In a robot's shoulder joint, the outer ring of a crossed roller bearing must be held in its housing, and dust kept out of it. From the housing's front face, which is 130 mm across and has twelve M3 threads on a 122 mm circle, the 116 mm bearing ring starts 1 mm down in its bore and its end face spans 107 to 116 mm, while the next link, which turns against the housing, begins 6 mm in front. A 105 mm collar turns in the middle, to be sealed by a 105 × 112 × 3 mm lip seal; a load held to one side tilts the bearing with up to 50 N m, and 20 pieces are needed a year.

With 6 mm to the next link, one thin ring must both clamp the bearing and hold the seal. It is turned from 6061-T6 tube, which wastes less than solid bar.

A 115.94 mm spigot enters the housing's bore and presses on the bearing's outer ring. It is 1.2 mm long and the ring lies 1 mm down, so 0.2 mm stays open between cover and housing. The screws therefore always clamp the bearing and never just the housing's face. Its 110 mm bore stays clear of the inner ring.

From the front, a 112 mm seat 4 mm deep takes the seal, and the lip behind it stops the seal from being pushed in.

The cover stands 4.8 mm proud of the gap, which leaves 1 mm to the next link. Its M3 heads are sunk 3.2 mm, so they can't touch. Twelve screws share 50 N m at 4 × 50 / (12 × 0.122) = 137 N each.

The model, in CadQuery:

```python
"""Shoulder bearing cover. Clamps the outer ring of the crossed rollers into the housing, and holds the seal. z = 0 is where the next link begins; z runs into the housing, whose front face lies at z = 6."""

import cadquery as cq

CLEAR = {3: 3.4, 4: 4.5, 5: 5.5, 6: 6.6, 8: 9, 10: 11}  # ISO 273 medium
SLIP = 0.06
LEAD = 0.5

gear = 110  # the bore that leads to the strain wave gear
band = gear + 20

RACE_Z = (7, 15)
RACE_SCREWS = 12
NIP = 0.2
BAND_SPOT = (6, 3.2)
NOSE_Z = 1
SEAL_Z = 5

face_z = RACE_Z[0] - 1
seat, spigot, back = gear + 2, gear + 6 - SLIP, face_z - NIP

cover = (
    cq.Workplane("XZ")
    .polyline([
        (seat / 2, NOSE_Z + LEAD),
        (seat / 2 + LEAD, NOSE_Z),
        (band / 2 - LEAD, NOSE_Z),
        (band / 2, NOSE_Z + LEAD),
        (band / 2, back),
        (spigot / 2, back),
        (spigot / 2, RACE_Z[0] - 0.3),
        (spigot / 2 - 0.3, RACE_Z[0]),
        (gear / 2, RACE_Z[0]),
        (gear / 2, SEAL_Z),
        (seat / 2, SEAL_Z),
    ])
    .close()
    .revolve(360, (0, 0, 0), (0, 1, 0))
)

cover = (
    cover.faces("<Z")
    .workplane(origin=(0, 0, NOSE_Z))
    .polarArray(band / 2 - 4, 180 / RACE_SCREWS, 360, RACE_SCREWS)
    .cboreHole(CLEAR[3], *BAND_SPOT)
)

result = cover
```
